Front mount of a 92 mm fan inside its housing; it also keeps the outlet air from coming back round the fan. Datum: middle of the module's front face, y rearward, in mm.
- The fan's front face is at y 16.1, its axis 6 above the middle, its throat 88 across. Rubber isolators 3.5 long hold it; they need 4.4 holes in 0.8 thick sheet, on an 82.5 square about the axis.
- The housing is 102.8 x 111.8 inside. A foam seal on the plate's rear face closes the rest. The plate goes in from the front, between side tongues of the housing that stand 100.9 apart.
- At top and bottom, tongues of the housing 76 wide have inner faces at z ±55.1. M3x4 countersunk screws come through them at x 0, y 5.3 and must find threads here.
- Two tabs of the front grille, 11.6 high, pass at z -18.5 on the right and 18.5 on the left. They reach in to x ±48.8.
- Carries half of a 0.4 kg fan.
- 100,000 a year.

The isolators fix the sheet at 0.8 mm, and 2 N of fan weight asks for no strong steel, so the plate is DC01 from a progressive die. It is zinc plated after punching, which also covers the cut edges, and passivated black because it lies behind an open grille.

The rear face stands at y 12.6, one isolator's length ahead of the fan. Beside its flanges the plate is 100.4 x 106.2 mm, so it passes the side tongues with 0.25 mm to spare on each side and leaves the last gap to the foam.

Flanges 76 mm wide fold forward at top and bottom and lie against the housing's tongues. Each has a collar drawn 1 mm deep and tapped M3. With the sheet that gives 1.8 mm of thread, or 3.6 turns, where flat sheet would give 1.6. The same two screws thus clamp grille, housing and plate.

Notches 13 mm high reach in to x 48.4 and let the grille's tabs pass with 0.4 mm to spare.

The part in OpenSCAD (millimetres):

```openscad
// Inlet plate.

$fn = 96;

WIDTH = 104;
HEIGHT = 113;
DEPTH = 97;
X = WIDTH / 2;
Z = HEIGHT / 2;
T = 0.8;
BEND_R = 0.8;
PLAY = 0.2;
M3 = 3;
COLLAR_H = 1;
HEAD_H = 0.8;
SHELL_T = 0.6;
SHELL_R = 1;
SHELL_EDGE = SHELL_R + SHELL_T;
TOP_TONGUE = 38;
TOP_TONGUE_Y = 1.5;
TAB_Z = -18.5;
TAB_W = 12;
TAB_X = X - HEAD_H - SHELL_T;
TOP_SCREW_Y = 5.3;
STAGE = 38;
FAN_PITCH = 82.5;
FAN_HOLE = 4.4;
FAN_Z = 6;
THROAT = 88;
GAP = 3.5;
PLATE_X = X - SHELL_EDGE - PLAY;
PLATE_Z = Z - 3.2;
GUARD_Y = DEPTH - SHELL_T - T;
FAN_Y = GUARD_Y - GAP - STAGE;
INLET_Y = FAN_Y - STAGE - GAP;
CORNERS = [for (i = [-1, 1], j = [-1, 1]) [i * FAN_PITCH / 2, j * FAN_PITCH / 2]];
MOUNTS = [for (c = CORNERS) [c[0], c[1] + FAN_Z]];
eps = 0.01;

module rounded_rect(size, r) {
    offset(r) offset(delta = -r) square(size, center = true);
}

// Profile from y0 to y, rounded at the two far corners.
module block(y0, y, z, r) {
    hull() {
        translate([y0, -z]) square([y - r - y0, 2 * z]);
        for (s = [-1, 1])
            translate([y - r, s * (z - r)]) circle(r);
    }
}

// Bent sheet: its middle line runs at y, and down the tongues at z and -z.
module folded(y, z, r = BEND_R, t = T) {
    rotate([90, 0, 90])
        linear_extrude(2 * TOP_TONGUE, center = true)
            difference() {
                block(TOP_TONGUE_Y, y + t / 2, z + t / 2, r + t);
                block(TOP_TONGUE_Y - eps, y - t / 2, z - t / 2, r);
            }
}

// Inner faces of the tongues, with z pointing into the part.
module at_screws() {
    for (s = [-1, 1])
        translate([0, TOP_SCREW_Y, s * (z - T / 2)])
            rotate([s > 0 ? 180 : 0, 0, 0])
                children();
}

// An extruded collar, tapped M3.
module collar(t = T, h = COLLAR_H) {
    translate([0, 0, -eps]) cylinder(d = M3 + t, h = h + eps);
}

module collar_hole(h = COLLAR_H) {
    cylinder(d = M3, h = 2 * (h + eps), center = true);
}

// Throat, isolator holes and notches for the grille's tabs.
module inlet_cuts(mount_d, notch) {
    translate([0, INLET_Y + eps, 0])
        rotate([90, 0, 0])
            linear_extrude(T + 2 * eps) {
                translate([0, FAN_Z]) circle(d = THROAT, $fn = 360);
                for (p = MOUNTS)
                    translate(p) circle(d = mount_d);
                for (p = [[X, TAB_Z], [-X, -TAB_Z]])
                    translate(p) rounded_rect([2 * notch[0], notch[1]], 0.8);
            }
}

y = INLET_Y - T / 2;
z = Z - 1.5 * T - SHELL_T;

difference() {
    union() {
        translate([0, INLET_Y, 0])
            rotate([90, 0, 0])
                linear_extrude(T)
                    rounded_rect([2 * PLATE_X, 2 * (PLATE_Z - PLAY)], 2);
        folded(y, z);
        at_screws() collar();
    }
    inlet_cuts(FAN_HOLE, [X - TAB_X + T + COLLAR_H + 0.4, TAB_W + 1]);
    at_screws() collar_hole();
}
```
